Upper cover for the electronics in a spraying drone's nose. Datum: aircraft centreline, aircraft centre, frame's top face.

- Threads: M4 at 120 mm each side, 373 forward, height 0; M3 on the centreline, 438 forward, height 3.
- Deck: 3 mm plate on the frame's top, which carries the modules; its two legs, 52 to 70 each side, run back past the rear skirt.
- Leads: three from the tank's load cells, 3.2 thick, pass the rear skirt just above the frame's top, at 118 each side and 21 right of the centreline, facing forward; a hinge sensor's lead crosses the foam tape at 134 each side.
- Modules: up to 28 high, 270 to 380 forward.
- Two satellite antennas: 24 mm thick, 49 high, at 147 each side, 300 forward; they need a clear view of the sky.
- Lower pan: meets the cover at height −34; the inner part of its 2.5 mm wall stands up 2 mm as a lip.
- Arm hinges leave through both sides, centred 35 below the frame's top; with their sensor plates they reach 4.5 above it. 3 mm foam tape lies on the frame behind them.
- Camera: 94 wide, at the front, top at −28.
- The tank lifts out straight up, 252 forward, from height 16 up.

It is hosed from all sides and comes off for service. 2,000 a year.

The antennas rule out metal, and the shape and volume suit injection moulding: PC-ABS with 2.5 mm walls and 1.25 mm radii in the main inside corners.

Each antenna gets a hollow post, 36 mm at its foot and 55 mm high, which leaves 3.5 mm over its tip. The roof between them rises over the modules. The rear skirt leans forward, away from the tank.

Water decides the edges. At the seam the cover overlaps the pan's lip on the outside, so water runs past. The sides need windows for the hinges, and spray will enter there. Behind each window an inner wall therefore stands on the foam tape and squeezes it from 3 to 2 mm. Its draft takes it from 1.5 mm at the seam to 2.1 mm at the tape and about 2.4 mm at the roof, thick enough for sink marks to show outside. These walls run into the screw wells and down to the seam.

The three screws sit in deep wells on the frame and deck, so a straight driver takes the cover off. A notch at the front clears the camera by 2 mm a side. That gap is open, and so are the notches, up to 8 mm wide, where leads pass the rear skirt and the inner walls. So the cover sheds water but does not keep a hose's jet off the electronics, which have to stand it themselves. Their designer is asked for sealed modules, for 0.1 mm of polyurethane coating on the circuit board, with its contacts masked, and for silicone grease packed into every plug under the cover, afresh whenever one is pulled. None of this needs more room here.

CAD program (build123d, mm):

```python
"""Nose cover. The origin is on the aircraft's centreline and centre; the nose points to -y, and the frame's top face is at z = 540."""

import functools
import math
from build123d import *

CORNERS = [(-1, -1), (1, -1), (1, 1), (-1, 1)]
SIDES = (1, -1)
MOTOR_X, MOTOR_Y, ARM_Z = 760, 669, 505
ARM_SWEEP, ARM_LENGTH = 30, 662  # from the hinge's butt face to the rotor shaft
HINGE_ROLL = 14
DRAFT = 1.5
WALL = 2.5
CORNER_R, RIB_R = WALL / 2, 0.4  # inside corners of mouldings: between walls; at the roots of ribs and round a screw's seat
CLEAR = {3: 3.4, 4: 4.5, 5: 5.5, 6: 6.6}
BRACKET_DEPTH = 34
FRAME_H = 70
FRAME_TOP, FRAME_LOW = ARM_Z + FRAME_H / 2, ARM_Z - FRAME_H / 2
POST_HALF = 140
FRAME_END = 384
END_Y = 373
DECK_T = 3
DECK_HALF = 70
FOAM_FITTED = 2
SEAM_Z, COVER_R = 506, 4
FLOOR_Z = FRAME_LOW - WALL
NOSE_SKIRT = ("slope", (-253, 506), (-257, 574))
HOOD = [("slope", (-487, 506), (-483, 534)), ("slope", (-483, 534), (-450, 560)), ("slope", (-450, 560), (-325, 578)),
        ("side", (80, -487), (90, -300), 540, 3), ("slope", (-290, 506), (-292, 580))]
CREST = [("slope", (-345, 570), (-274, 596)), ("slope", (-274, 596), (-256, 596)), ("slope", (-257, 506), (-260, 596)),
         ("side", (83, -335), (114, -272), 576, 38), ("bevel", (122, 506), (120, 570)), ("slope", (-362, 506), (-360, 570))]
WINGS = [("side", (80, -455), (138, -428), 506, 4), ("slope", (-460, 506), (-456, 550)), ("slope", (-430, 551), (-256, 574)),
         ("side", (140, -425), (168, -300), 548, 55), ("side", (141, -428), (166, -300), 506, 3), NOSE_SKIRT]
PODS = [("side", (148, -432), (179, -402), 506, 3), ("bevel", (180, 506), (178, 550)),
        ("slope", (-430, 549), (-256, 552)), ("slope", (-258, 506), (-260, 550)), ("slope", (-431, 506), (-429, 550))]
CHIN = [("slope", (-487, 506), (-480, FLOOR_Z)), ("side", (82, -487), (92, -300), 506, -8), ("slope", (-480, FLOOR_Z + 1), (-400, FLOOR_Z + 1)),
        ("slope", (-410, 506), (-412, FLOOR_Z))]
JAW = [("side", (80, -455), (138, -428), 506, -14), ("slope", (-460, 506), (-450, FLOOR_Z)), ("side", (141, -428), (166, -300), 506, -8),
       ("slope", (-450, FLOOR_Z), (-200, FLOOR_Z)), ("slope", (-200, 506), (-202, FLOOR_Z))]
CHEEKS = [("side", (148, -432), (179, -402), 506, -4), ("bevel", (180, 506), (179, 480)), ("bevel", (179, 480), (135, 470)),
          ("slope", (-430, 470), (-256, 470)), ("slope", (-380, 506), (-382, 470)), ("slope", (-431, 506), (-425, 470))]
HINGE_WINDOW_Y = 396
LIP_H, LIP_IN, LIP_PLAY, SKIRT_Z, CURTAIN_T, CURTAIN_IN, TAPE_W, LEAD_NOTCH = 2, 1.4, 0.2, 527, 1.5, 2, 6, 546.5
LATCH_LEAD_X, CELL_LEAD_X, FRONT_CELL_LEAD_X, DECK_LEG = 134, 118, -21, 52
POST_AT, POST_D, POST_TOP = (147, -300), 34, 595
SCOOP = (104, 124, -312, 561)  # a blind scoop in each wing: its sides, its back and its floor
COVER_SCREW_X = 120
NOSE_SCREW_Y = -438
CAMERA = (94, 34, 41)
Z = Vector(0, 0, 1)
CUT = Mode.SUBTRACT


def sin(angle):
    return math.sin(math.radians(angle))


def cos(angle):
    return math.cos(math.radians(angle))


def tan(angle):
    return math.tan(math.radians(angle))


def hinge_plane(side, end):
    out = Vector(side * cos(ARM_SWEEP), end * sin(ARM_SWEEP), 0)
    to_pin = Vector(side * sin(ARM_SWEEP), -end * cos(ARM_SWEEP), 0) * cos(HINGE_ROLL) + Z * (end * sin(HINGE_ROLL))
    return Plane(Vector(side * MOTOR_X, end * MOTOR_Y, ARM_Z) - out * ARM_LENGTH, out, out.cross(to_pin))


def peg(at, along, d, length, draft=0, mode=Mode.ADD):
    """A round boss or hole from at, narrowing by its draft."""
    seat, tip = Plane(Vector(at), z_dir=Vector(along)), d / 2 - length * tan(draft)
    add(Solid.make_cone(d / 2, tip, length, seat) if draft else Solid.make_cylinder(d / 2, length, seat), mode=mode)


def outline(points, r=0, plane=Plane.XY):
    with BuildSketch(plane) as sketch:
        area = sum(a[0] * b[1] - a[1] * b[0] for a, b in zip(points, [*points[1:], points[0]]))
        Polygon(*(points if area > 0 else points[::-1]), align=None)
        if r:
            fillet(sketch.vertices(), r)
    return sketch.sketch


def pad(plane, x0, x1, y0, y1, height, r=0, draft=0, mode=Mode.ADD):
    """A rectangular pad or pocket on a plane, with round corners, narrowing by its draft."""
    extrude(outline([(x0, y0), (x1, y0), (x1, y1), (x0, y1)], r, plane), height, taper=draft, mode=mode)


def level(z):
    return Plane.XY.offset(z)


def faceted(facets, inside, r, inset=0):
    """The body between flat facets and their mirror images in x, with edges of radius r; inset gives the room inside a wall."""
    body = Solid.make_box(600, 1200, 600, Plane((-300, -600, 150)))
    for kind, a, b, *lean in facets:
        if kind == "side":
            at, normal = Vector(*a, lean[0]), Vector(b[1] - a[1], a[0] - b[0], 0).normalized()
            normal = normal * math.copysign(cos(lean[1]), normal.X) + Z * sin(lean[1])
        elif kind == "slope":
            at, normal = Vector(0, *a), Vector(0, b[1] - a[1], a[0] - b[0]).normalized()
        else:
            at, normal = Vector(a[0], 0, a[1]), Vector(b[1] - a[1], 0, a[0] - b[0]).normalized()
        normal *= math.copysign(1, normal.dot(at - Vector(inside)))
        at -= normal * r
        for side in (1,) if kind == "slope" else SIDES:
            body = body.split(Plane((side * at.X, at.Y, at.Z), z_dir=(side * normal.X, normal.Y, normal.Z)), Keep.BOTTOM)
    return body.solid().offset_3d(None, r - inset, kind=Kind.ARC)


def creases(part, longer=0):
    """The edges at which two faces meet in an inside corner, from the longest down."""
    beside, found = {}, []
    for face in part.faces():
        for edge in face.edges():
            beside.setdefault(edge, []).append(face)
    for edge, faces in beside.items():
        if len(faces) == 2 and edge.length > longer:
            one, other = (face.normal_at(edge @ 0.5) for face in faces)
            if one.cross(other).dot(edge % 0.5) < -sin(3):
                found.append(edge)
    return sorted(found, key=lambda edge: [round(v, 2) for v in (-edge.length, *(edge @ 0.5))])


def wells(spots, inset):
    """Screw wells (x, y, seat height, diameter) sunk from above; in the room they stand as bosses."""
    for x, y, z, d in spots:
        with BuildPart() as well:
            peg((x, y, z + WALL - inset), Z, d + 1.6 * inset, 50, -DRAFT)
            if not inset:
                fillet(well.edges().sort_by(Axis.Z)[0], RIB_R)
        add(well.part, mode=CUT)


NOSE_WELLS = [*[(s * COVER_SCREW_X, -END_Y, FRAME_TOP, 11) for s in SIDES], (0, NOSE_SCREW_Y, FRAME_TOP + DECK_T, 6.5)]


@functools.cache
def nose_top_half(inset=0, blend=CORNER_R):
    with BuildPart() as body:
        for facets, y in ((WINGS, -350), (HOOD, -400), (CREST, -290), (PODS, -350)):
            add(faceted(facets, (0, y, 520), COVER_R, inset))
        split(bisect_by=level(SEAM_Z - inset))
        split(bisect_by=Plane.YZ)
        if blend:
            fillet(creases(body.part), blend)
        with BuildPart() as post:
            peg((*POST_AT, FRAME_TOP), Z, POST_D + 2 - 2 * inset, POST_TOP - FRAME_TOP - inset, DRAFT)
            fillet(post.edges().sort_by(Axis.Z)[-1], COVER_R - inset)
        if blend:
            fillet(creases(body.part), blend)
        with BuildPart(mode=CUT) as scoop:
            x0, x1, back, floor = SCOOP
            pad(level(floor - inset), x0 - inset, x1 + inset, -366, back + inset, 20, 2 + inset, -3)
            fillet(scoop.edges().group_by(Axis.Z)[0], CORNER_R + inset)
        wells(NOSE_WELLS, inset)
    return body.part


@functools.cache
def nose_pan_body(inset=0):
    with BuildPart() as body:
        for facets, y in ((JAW, -350), (CHIN, -450), (CHEEKS, -400)):
            add(faceted(facets, (0, y, 490), COVER_R, inset))
        split(bisect_by=level(SEAM_Z + inset), keep=Keep.BOTTOM)
        fillet(creases(body.part), CORNER_R + inset)
    return body.part


def lip(pan_body, play=0):
    """The inner half of a pan's wall stands up inside the cover's."""
    sheet = outline([(200 * x, 500 * y) for x, y in CORNERS], plane=level(SEAM_Z))
    with BuildPart() as ring:
        extrude((pan_body(LIP_IN - play) & sheet).face(), LIP_H + play, Z)
        if not play:
            extrude((pan_body(WALL) & sheet).face(), LIP_H, Z, mode=CUT)
    return ring.part


def behind_hinge(x, inward=TAPE_W / 2):
    """A point of the tape or the curtain, just inside the face that carries the hinge."""
    return x, wing_y(x, inward)


def curtain_line(end, inward=TAPE_W / 2):
    """On the side beam at +x, from the skirt outward; this cover takes end = -1."""
    return [(POST_HALF + 1, 225.5), (147, 225.5), behind_hinge(147, inward)] if end > 0 else [(POST_HALF - 2, 257), (146, 265), (170, 265), behind_hinge(170, inward)]


def curtains(body, end):
    """They close the hinge windows, run into the screw wells, and go on beyond the frame down to the seam."""
    line = [*curtain_line(end, CURTAIN_IN)[-1 if end > 0 else 0:], behind_hinge(COVER_SCREW_X + 4, CURTAIN_IN), (COVER_SCREW_X, END_Y + 3), (COVER_SCREW_X, 460)]
    with BuildPart() as walls:
        for side in SIDES:
            extrude(bent_strip([(side * x, end * y) for x, y in line], CURTAIN_T, 1.5, level(SEAM_Z)), 80, Z, taper=-0.5)
        pad(level(SEAM_Z), -200, 200, end * 200, end * (FRAME_END + 1.5), FRAME_TOP + FOAM_FITTED - SEAM_Z, draft=DRAFT, mode=CUT)
        x, y = behind_hinge(LATCH_LEAD_X)
        for side in SIDES:
            peg((side * x, end * y, FRAME_TOP), Z, 6, LEAD_NOTCH - FRAME_TOP, 5, CUT)
        add(body, mode=Mode.INTERSECT)
    return walls.part


def cover_openings(end, window_top):
    for side in SIDES:  # windows for the hinges
        pad(level(SEAM_Z - 1), side * (POST_HALF - 1.5), side * 200, end * HINGE_WINDOW_Y, end * 200, window_top + 1 - SEAM_Z, draft=DRAFT, mode=CUT)
    pad(level(SEAM_Z - 1), -200, 200, end * 270, end * 200, SKIRT_Z + 1 - SEAM_Z, draft=DRAFT, mode=CUT)


def wing_y(x, inward=0):
    """Where the face that carries a hinge bracket crosses x."""
    foot = hinge_plane(1, 1).from_local_coords((-BRACKET_DEPTH - inward, 0, 0))
    return foot.Y + (foot.X - x) / tan(ARM_SWEEP)


def bent_strip(points, thickness, radius, plane):
    """The section of a bent sheet, from the corners of its middle line."""
    with BuildSketch(plane) as section:
        with BuildLine():
            FilletPolyline(*points, radius=radius + thickness / 2)
        trace(line_width=thickness)
    return section.sketch


with BuildPart() as cover:
    add(nose_top_half())
    add(nose_top_half(WALL), mode=CUT)
    fillet(creases(cover.part), CORNER_R)
    cover_openings(-1, 546)
    add(curtains(nose_top_half(WALL / 2, blend=0), -1))
    fillet(creases(cover.part, longer=10), RIB_R)
    mirror(about=Plane.YZ)
    add(lip(nose_pan_body, LIP_PLAY), mode=CUT)
    legs = [(s * (DECK_LEG + DECK_HALF) / 2, DECK_HALF - DECK_LEG + 2, FRAME_TOP + DECK_T + 0.5) for s in SIDES]
    for x, wide, top in legs + [(x, 8, LEAD_NOTCH - 2) for x in (-CELL_LEAD_X, FRONT_CELL_LEAD_X, CELL_LEAD_X)]:  # the deck and the cells' leads pass the skirt
        pad(level(SKIRT_Z), x - wide / 2, x + wide / 2, -262, -250, top - SKIRT_Z, draft=DRAFT, mode=CUT)
    notch = CAMERA[0] / 2 + 2
    extrude(outline([(-notch - 2, 470), (notch + 2, 470), (notch, 514), (-notch, 514)], 13, Plane.XZ.offset(470)), 30, mode=CUT)
    for x, y, z, d in NOSE_WELLS:
        peg((x, y, z - 1), Z, CLEAR[4 if x else 3], WALL + 2, mode=CUT)

result = cover.part
```
